At 16,000 rpm this crank turns a saw motor's rotation into the swing of a fork. Measured along its axis toward the motor, two 6802 bearings (15 mm bore, 5 mm wide) sit at 4 and 15 mm, with a 6 mm spacer between. A 694 bearing (4 mm bore, 4 mm wide) with a roller, 3.0 g together, runs 3 mm off the axis, centred at -5 mm and kept by a DIN 6799 clip of size 3.2. The fork loads it with 135 N. At 21.5 mm a coupling disc drives the crank through a tongue 3 mm wide and 2.3 mm long, with up to 0.16 N·m. The chamber is 25 mm wide from -12.5 to 3 mm, and the crank enters it through a 22 mm mouth. A surgeon holds the machine, so it must not shake. Make 400 a year.

Shaft, pin and balance weight are one piece of stainless 303, so no joint can work loose. The balls run in bought bearings, so the steel need not be hard, and 303 cuts well. The journal is turned, the offset pin and the slot are milled, and both bearing seats are ground.

The pin steps from 5.4 to 4 mm where the bearing stops. At its root the fork gives 135 N × 5 mm over 15.5 mm³, or 44 MPa.

Pin, bearing and roller weigh 4.1 g at 3 mm, an unbalance of 12.4 g·mm. Against it stands a disc 21 mm wide and 3.5 mm thick, cut flat on the pin's side 5.8 mm from the axis, which gives 12.5 g·mm; a small couple remains. It still passes the 22 mm mouth. A 12 mm bore lightens the journal and leaves 1.5 mm of wall. The slot across its end is 2.5 mm deep, so the tongue never bottoms.

The part in CadQuery (millimetres):

```python
"""Eccentric. The motor's axis is z, and the crank pin stands toward +y. At rated power the fork's 135 N put 280 N on the front bearing, which lasts 850 hours of cutting; the roller's lasts 700."""

import cadquery as cq

LEAD_IN = 0.3
CRANK_CLIP = (3.2, 7, 0.6, 2.7)
CLIP_GROOVE = 0.7
BEARINGS = {"688": (8, 10.6, 16, 5), "694": (4, 6, 11, 4), "6802": (15, 17.9, 24, 5), "719/4": (4, 6, 11, 4)}  # bore, inner ring, outside, width
CRANK = 3
CRANK_X = -5
CRANK_SHOULDER = 5.4
PIN_END = -8.7
WEIGHT_D, WEIGHT_L, WEIGHT_FLAT, ECCENTRIC_BORE, ECCENTRIC_L = 21, 3.5, 5.8, 12, 21.5
JOURNAL_X = 4
JOURNAL_SPACER = (17.5, 6)
COUPLING_TONGUE = 3
COUPLING_SLOT = 2.5

ROLLER_W = BEARINGS["694"][3]
CLIP_X = CRANK_X - ROLLER_W / 2 - CLIP_GROOVE

pin, journal, shoulder, root = BEARINGS["694"][0], BEARINGS["6802"][0], JOURNAL_SPACER[0], CRANK_X + ROLLER_W / 2

# what is left balances the crank with its bearing and roller
weight = (
    cq.Workplane("XY")
    .circle(WEIGHT_D / 2)
    .extrude(WEIGHT_L)
    .cut(
        cq.Workplane("XY", origin=(0, WEIGHT_FLAT, 0))
        .box(WEIGHT_D, WEIGHT_D, WEIGHT_L, centered=(True, False, False))
    )
)

crank = (
    cq.Workplane("XZ", origin=(0, CRANK, 0))
    .polyline([
        (0, 0),
        (CRANK_SHOULDER / 2, 0),
        (CRANK_SHOULDER / 2, root),
        (pin / 2, root),
        (pin / 2, CLIP_X + CLIP_GROOVE),
        (CRANK_CLIP[0] / 2, CLIP_X + CLIP_GROOVE),
        (CRANK_CLIP[0] / 2, CLIP_X),
        (pin / 2, CLIP_X),
        (pin / 2, PIN_END + LEAD_IN),
        (pin / 2 - LEAD_IN, PIN_END),
        (0, PIN_END),
    ])
    .close()
    .revolve(360, (0, 0, 0), (0, 1, 0))
)

eccentric = (
    weight
    .faces(">Z").workplane(origin=(0, 0, 0))
    .circle(shoulder / 2)
    .extrude(JOURNAL_X - WEIGHT_L)
    .faces(">Z").workplane(origin=(0, 0, 0))
    .circle(journal / 2)
    .extrude(ECCENTRIC_L - JOURNAL_X)
    .faces(">Z").chamfer(0.5)
    .union(crank)
    .faces(">Z").workplane(origin=(0, 0, 0))
    .hole(ECCENTRIC_BORE, ECCENTRIC_L - JOURNAL_X - 2)
    .faces(">Z").workplane(origin=(0, 0, 0))
    .rect(WEIGHT_D, COUPLING_TONGUE)
    .cutBlind(-COUPLING_SLOT)
)

result = eccentric
```
